Inside an oil separator, helium flows outward through rings of glass wool. Your part is the wall between the coarse inner wool and the next layer. It keeps the wool in shape and lets the gas through evenly over its height.

Zero is the upper face of the 304 disc on which the element is built; all layers share its axis.
- Coarse wool: packed inside your part, round a 25.4 mm tube.
- Drain mesh: a sleeve of 44 mm bore, fitted over your part.
- Felt pad: pressed down on all layers at 160 mm, so that no gas passes over their ends.

The gas flow is 0.43 l/s, with oil mist, at the same pressure inside and out but for the small loss in the wool. The part is fixed to the disc for good. Our tooling limit is £2,000, and we build 150 elements a year.

It carries almost no pressure, so thin sheet will do: 0.76 mm in 304, which welds to the 304 disc. The holes are laser cut in the flat, then the sheet is rolled and its seam welded. That needs no dedicated tool at 150 a year.

The outside is 44 mm to fill the mesh sleeve, and the length is 160 mm so that the felt bears on its end along with the other layers.

There are 12 rows of 10 holes, each 5 mm. Rows are 12 mm apart and holes 13.8 mm apart round the outside, so the gas is spread nearly evenly. Their area is 120 × 19.6 = 2,350 mm², and the gas passes at 0.43×10⁻³ / 2.35×10⁻³ = 0.18 m/s, too slowly to drag the wool. The first and last rows leave 11.5 mm of plain wall at each end, which keeps the flow away from the joints with disc and felt.

CAD program (build123d, mm):

```python
"""Element cage."""

import math
from build123d import *

RIGHT = (1, 0, 0)
UP = (0, 0, 1)
DOWN = (0, 0, -1)
ELEMENT_L = 160
CAGE_D = 44
PERFORATED_T = 0.76
PERFORATION = 5
PERFORATION_PITCH = 12
PERFORATION_ROWS = 12
CAGE_HOLES = 10


def facing(at, way):
    """A place whose z points along way, with its y upward if way is level."""
    return Plane(at, RIGHT if way in (UP, DOWN) else Vector(UP).cross(Vector(way)), way).location


def polar(r, angle):
    return r * math.cos(math.radians(angle)), r * math.sin(math.radians(angle))


def boss(d, z0, z1, mode=Mode.ADD):
    with Locations((0, 0, (z0 + z1) / 2)):
        Cylinder(d / 2, abs(z1 - z0), mode=mode)


def bore(d, z0, z1):
    boss(d, z0, z1, Mode.SUBTRACT)


def ring(od, inside, z0, z1):
    with BuildPart() as piece:
        boss(od, z0, z1)
        bore(inside, z0, z1)
    return piece.part


d = CAGE_D
around = CAGE_HOLES

levels = [ELEMENT_L / 2 + (i - (PERFORATION_ROWS - 1) / 2) * PERFORATION_PITCH for i in range(PERFORATION_ROWS)]
with BuildPart() as tube:
    add(ring(d, d - 2 * PERFORATED_T, 0, ELEMENT_L))
    with Locations(*[facing((0, 0, z), (*polar(1, 360 * (k + 0.5) / around), 0)) for z in levels for k in range(around)]):
        bore(PERFORATION, d / 2 - 3, d / 2 + 1)

result = tube.part
```
